- At the lowest point of a spraying drone's tank, this part closes the outlet neck, holds the strainer and connects the suction line.
- Datum: mouth of the neck, which points straight down.
- Neck: 30 mm outside, with a ridge thread 33.6 mm over the crest, 5 mm pitch, 1.4 turns, starting 14 mm above the mouth. From 17 mm above the mouth the neck flares out into the tank's floor, which lies at 20 mm.
- Strainer: its 30.4 mm rubber rim is 2 mm thick and also seals the neck; squeeze it to 1.7 mm.
- Suction line: a check valve with a male G3/8 thread, 8 mm long, on the neck's axis, pointing down.
- Pressure: about 0.05 bar from half a metre of liquid.
- Taken off by hand to clean the strainer.
- Pesticide and fertiliser. 3,000 a year.

- **Load and material.** The liquid pushes with only 0.005 N/mm² × 710 mm² ≈ 3.5 N, so chemicals decide, not strength. PP suits them and is cheap to mould.
- **Neck thread.** The bore is moulded plain at 31.2 mm and the thread is cut on a lathe, which saves an unscrewing core. It overlaps the neck's ridge by 1.2 mm a side. The 18 mm skirt keeps about 2 mm of travel before it would meet the neck's flare, so the cap always closes on the strainer's rim first.
- **Port.** A 3 mm end wall is too thin for a pipe thread. A 24 mm boss therefore reaches 11 mm from the sealing face and takes the valve's full 8 mm. About 3.5 mm of wall remains round the G3/8 thread, which is drilled and tapped after moulding.
- **Grip.** Ten ribs round the skirt let wet fingers turn it.

CAD program (CadQuery, mm):

```python
"""Outlet cap. z = 0 is its sealing face, 1.7 mm below the neck's mouth; z points down, away from the tank."""

import math
import cadquery as cq

DRAFT = 0.6
WALL = 3
NECK_PITCH = 5
RIDGE_START, CAP_BORE, GROOVE_END = -14, 1.4, -7.5
OUTLET_D = 34
G38 = 16.66
CAP_H = 21
SEAL_SET = 1.7


def turned(profile):
    """A profile of (radius, height) revolved about the plane's normal."""
    return cq.Workplane("XZ").polyline(profile).close().revolve(360, (0, 0), (0, 1))


def lean(high):
    return high * math.tan(math.radians(DRAFT))


def cap_thread(d, turns, start, base, crest):
    """A ridge or groove of NECK_PITCH; base and crest are distances from the diameter d, each with its half width."""
    (r0, w0), (r1, w1) = base, crest
    section = [(r0, -w0), (r1, -w1), (r1 + 0.04 * (r1 - r0), 0), (r1, w1), (r0, w0)]
    path = cq.Wire.makeHelix(NECK_PITCH, turns * NECK_PITCH, d / 2, cq.Vector(0, 0, start))
    return (
        cq.Workplane("XZ")
        .polyline([(d / 2 + r, start + z) for r, z in section])
        .close()
        .sweep(path, isFrenet=True, transition="transformed")
        .rotate((0, 0, 0), (0, 0, 1), 20)
    )


def screw_cap(d, ribs):
    """Its sealing face lies on z = 0; its thread overlaps the neck's ridge by 1.2 mm."""
    r, high = d / 2, CAP_H - WALL
    bore, start = r - CAP_BORE, RIDGE_START - SEAL_SET - NECK_PITCH + 0.25
    body = turned([(0, WALL), (r - 2, WALL), (r + 1.4, 1.8), (r + 2.8, -1), (r + 3.2, 4 - high), (r + 5.2, 3 - high), (r + 5.3, -high), (0, -high)])
    grip = (
        cq.Workplane("XY", origin=(0, 0, 2 - high))
        .polarArray(r + 0.8, 0, 360, ribs, rotate=False)
        .circle(7.4 / 2)
        .extrude(high - 6, taper=3)
    )
    body = body.union(grip)
    body = body.cut(turned([(0, 0), (bore, 0), (bore + lean(high), 1 - high), (bore + 1, -high), (0, -high)]))
    # cut on the lathe, not unscrewed from the core
    for z in (start + k * NECK_PITCH for k in range(3)):
        body = body.cut(cap_thread(d, min(1, (GROOVE_END - z) / NECK_PITCH), z, (-1.7, 1.7), (0.4, 0.5)))
    return body


spout = cq.Workplane("XY", origin=(0, 0, 2)).circle(24 / 2).extrude(9, taper=1)
tapping = cq.Workplane("XY", origin=(0, 0, -1)).circle(G38 / 2).extrude(13)

result = screw_cap(OUTLET_D, 10).union(spout).cut(tapping)
```
